- Links a vertical M12 rod to the top of a sliding plate, so that the rod can raise, lower and hold the plate.
- Datum: a 10.2 mm cross hole in the plate, 20 mm below its top edge. The plate is 20 mm thick.
- The rod stands over the hole, in the plate's mid-plane, and is locked by a nut.
- A fixed bar crosses 75 mm above the datum. The plate needs room to rise for setting.
- Load: about 15 kg of plate and rollers, plus 300 N up or down from straightening pipe; take 500 N.
- Must come off with hand tools. Indoors.
- 20 a year.

The load acts both ways and the rod must stay in the plate's mid-plane, so the part straddles the plate. I start from 40 × 25 mm C45 flat bar and mill a 20.2 mm slot, which leaves two cheeks of 9.9 mm.

One M10 screw serves as cross pin. It passes freely through the front cheek and the plate, and threads into the rear cheek, so a single key removes it. Beside the hole the cheeks have about 300 mm² together, which puts 500 N below 2 MPa.

The slot ends 1 mm above the plate's top edge. Above it 17 mm of solid steel takes the M12 rod, 1.4 diameters of thread. The top is 38 mm above the pin, which leaves 37 mm under the bar for the lock nut and for setting.

A slot that ended level with the plate's edge, 20 mm above the pin, would have no play over the plate. The screw has only 0.1 mm of play each way in the plate's hole, so paint or a small milling error could then keep it out. The slot is therefore 1 mm deeper and ends 21 mm above the pin; the 17 mm of thread that remain are ample for 500 N. The rod is screwed in no further than the slot's end, or it would take up this play.

CAD program (build123d, mm):

```python
"""Lift clevis."""

from build123d import *

PIPE_Z = 260
EXIT_T = 40
EXIT_PLATE_T = 20
EXIT_PLATE_H = 240
PLATE_SLOT_W = EXIT_PLATE_T + 0.2
CLEVIS_W = 25
CLEVIS_Z = 360
CLEVIS_TOP = 398
CLEVIS_THROAT = PIPE_Z + EXIT_PLATE_H / 2 - CLEVIS_Z + 1  # the slot's end clears the plate's top edge by 1
Y = Vector(0, 1, 0)
Z = Vector(0, 0, 1)
CUT = Mode.SUBTRACT
BASE = (Align.CENTER, Align.CENTER, Align.MIN)


def both(size):
    return (-size / 2, size / 2)


def block(x, y, z, mode=Mode.ADD):
    with Locations((sum(x) / 2, sum(y) / 2, sum(z) / 2)):
        Box(abs(x[1] - x[0]), abs(y[1] - y[0]), abs(z[1] - z[0]), mode=mode)


def boss(starts, way, d, length, mode=Mode.ADD):
    with Locations(*[Plane(p, z_dir=way) for p in starts]):
        Cylinder(d / 2, length, align=BASE, mode=mode)


def drill(starts, way, d, depth, counterbore=None, pointed=False):
    boss(starts, way, d, depth, CUT)
    if counterbore:
        boss(starts, way, *counterbore, CUT)
    if pointed:  # a drill point of 140 degrees
        with Locations(*[Plane(Vector(p) + way * depth, z_dir=way) for p in starts]):
            Cone(d / 2, 0, 0.18 * d, align=BASE, mode=CUT)


top = CLEVIS_TOP - CLEVIS_Z
with BuildPart() as clevis:
    block(both(CLEVIS_W), both(EXIT_T), (-14, top))
    block(both(CLEVIS_W), both(PLATE_SLOT_W), (-14, CLEVIS_THROAT), CUT)
    drill([(0, -EXIT_T / 2, 0)], Y, 10, EXIT_T, (10.2, EXIT_T / 2))
    drill([(0, 0, top)], -Z, 12, top)

result = clevis.part
```
